At the end of a waste screen, large pieces leave the last rotor down a chute. Its floor slopes at 40 degrees, with the top face in line with the rotor's axis, which is the datum for lengths down the slope. The rotor has a 254 mm tube and ten discs, 15.88 mm thick, 131 mm apart, with tips at 215 mm radius. The floor must strip the waste off them without touching. The side walls are 1,267 mm apart and end at 378 mm. A cross beam of the stand passes under the floor; its nearest corner is at 361 mm, 11.5 mm below the line of the top face. Beyond the walls the chute has to narrow for an 800 mm belt, 630 mm below the axis. Upright side plates will stand on the floor's edges. Lumps weigh up to 100 kg. Twenty floors a year are required.

To strip the discs, the floor has to reach in between them, so its upper end is a comb. The fingers start at 140 mm, 13 mm from the tube. The slots end at 228 mm, 13 mm beyond the disc tips, and are 32 mm wide, which leaves 8 mm on each side of a disc.

An inner finger is 99 mm wide and 88 mm long. With a 100 kg lump resting on its tip, 9.53 mm plate sees 1,000 x 88 / 1,500 = 59 MPa. An outer finger is only 26 mm wide and would see 220 MPa, just under the yield of S235. But lumps come off a turning rotor, and a load set down suddenly, even without a fall, doubles the stress. At 440 MPa plain outer fingers would bend. Thicker plate is no way out, as the cross beam is only 2 mm below the floor. So each outer finger has a rib welded along the middle of its underside, 9.53 mm thick and 30 mm deep, from 140 to 290 mm, where it still passes 21 mm above the cross beam. Even if the rib carries the lump alone, it sees 2 x 1,000 x 88 / 1,430 = 123 MPa. Blows are still to be tested.

The plate keeps its full width, 1.5 mm clear of each wall, down to 410 mm, just past the walls' end. It then tapers to 751 mm at the lip. The lip is at 805 mm, or 517 mm below the axis, so it clears the belt.

Apart from the two ribs, it is one flat plate, laser cut and painted after welding.

The model, in CadQuery:

```python
"""Chute floor. Y runs down the slope from the rotor's axis, and z points down, out of the underside.

The plate is centred on z = 0, so the axis, in line with its top face, lies half a thickness above the origin.
"""

from math import radians, tan
import cadquery as cq

PLATE = 9.53
TUBE = 127
HALF_W = 770
DISCS = 10
DISC_PITCH = 131
WALL_OUT = HALF_W - TUBE
WALL_IN = WALL_OUT - PLATE
COMB_AT = 140
FOLD_AT = 410
LIP_AT = 805
SLOT_END, SLOT_W, SLOT_R = 228, 32, 4
RIB_END, RIB_H = 290, 30
CHUTE_TAPER = 33
FLOOR_X = WALL_IN - 1.5


def cheek_line(side):
    return [(0, 0), (FOLD_AT, 0), (LIP_AT, side * (LIP_AT - FOLD_AT) * tan(radians(CHUTE_TAPER)))]


lip_x = FLOOR_X - cheek_line(1)[-1][1]

slots = (
    cq.Workplane("XY")
    .rarray(DISC_PITCH, 1, DISCS, 1)
    .box(SLOT_W, 2 * SLOT_END, 2 * PLATE)
    .edges("|Z")
    .fillet(SLOT_R)
)

floor = (
    cq.Workplane("XY")
    .workplane(offset=-PLATE / 2)
    .polyline([(-FLOOR_X, COMB_AT), (FLOOR_X, COMB_AT), (FLOOR_X, FOLD_AT), (lip_x, LIP_AT), (-lip_x, LIP_AT), (-FLOOR_X, FOLD_AT)])
    .close()
    .extrude(PLATE)
    .cut(slots)
)

# A rib is welded under the middle of each outer finger, between the last slot and the floor's edge
last_slot = ((DISCS - 1) * DISC_PITCH + SLOT_W) / 2
ribs = (
    cq.Workplane("XY")
    .workplane(offset=PLATE / 2)
    .center(0, (COMB_AT + RIB_END) / 2)
    .rarray(last_slot + FLOOR_X, 1, 2, 1)
    .rect(PLATE, RIB_END - COMB_AT)
    .extrude(RIB_H)
)

result = floor.union(ribs)
```
